A hand-cranked worm tilts the glass on a lifting frame. Its 16 mm shaft runs in two bushes, 18 mm outside and 8 mm long, and each needs a support under the frame's crossbar. The bar is 30 mm high, with its underside 25 mm above the shaft. One support goes on the bar's front face, the other on a packer behind it. The worm pushes along the shaft with 5.25 kN against the front one. Below turns a toothed sector of 116 mm radius, centred 132 mm under the shaft; the front support's nearer face is 20 mm from that centre line. Greased, outdoors, 200 a year.

The thrust bends the front support where it leaves the bar: 5.25 kN × 25 mm = 131 N m. A plate 40 mm wide and 12 mm thick has 40 × 12² / 6 = 960 mm³ there, so it sees 137 MPa, well within S355. A thickness of 8 mm would do for the bush, but would put the stress at 308 MPa.

The plate reaches 55 mm above the shaft, and so covers the bar's full 30 mm of height for welding. Below the shaft there is little room. It ends 14 mm down, which leaves 5 mm under the 18 mm hole and nearly 4 mm to the sector's teeth. The lower corners are rounded to 10 mm.

Both supports are cut alike by laser, with the hole at 17 mm: cut to the 18 mm drawn, it would leave the reamer nothing. They are welded on a mandrel, opened in line with a 17.75 mm core drill, as 1 mm is too much for a reamer, and reamed in line to 18 H7, since the shaft would bind in bushes that are out of line.

The part in FreeCAD (millimetres):

```python
"""Worm lug. The shaft's axis is Z, through the origin, and X points down."""

import math
import FreeCAD as App
import Part
from FreeCAD import Vector

WORM_LUG_W = 40
WORM_LUG_H = 55
WORM_LUG_T = 12


def outline(*corners):
    """A flat face through corners (x, y) or (x, y, radius)."""
    points, stops = [Vector(c[0], c[1], 0) for c in corners], []
    for k, corner in enumerate(corners):
        here = points[k]
        if len(corner) < 3:
            stops.append([here])
            continue
        back, on = (points[k - 1] - here).normalize(), (points[(k + 1) % len(points)] - here).normalize()
        half = back.getAngle(on) / 2
        leg, crown = corner[2] / math.tan(half), corner[2] / math.sin(half) - corner[2]
        stops.append([here + back * leg, here + (back + on).normalize() * crown, here + on * leg])
    edges = []
    for before, stop in zip(stops[-1:] + stops, stops):
        if (stop[0] - before[-1]).Length > 1e-6:
            edges.append(Part.LineSegment(before[-1], stop[0]).toShape())
        if len(stop) == 3:
            edges.append(Part.Arc(*stop).toShape())
    return Part.Face(Part.Wire(edges))


half = WORM_LUG_W / 2
lug = outline((-WORM_LUG_H, -half), (14, -half, 10), (14, half, 10), (-WORM_LUG_H, half)).extrude(Vector(0, 0, WORM_LUG_T))
lug = lug.cut(Part.makeCylinder(18 / 2, WORM_LUG_T + 2, Vector(0, 0, -1)))

result = lug
Part.show(result)
```
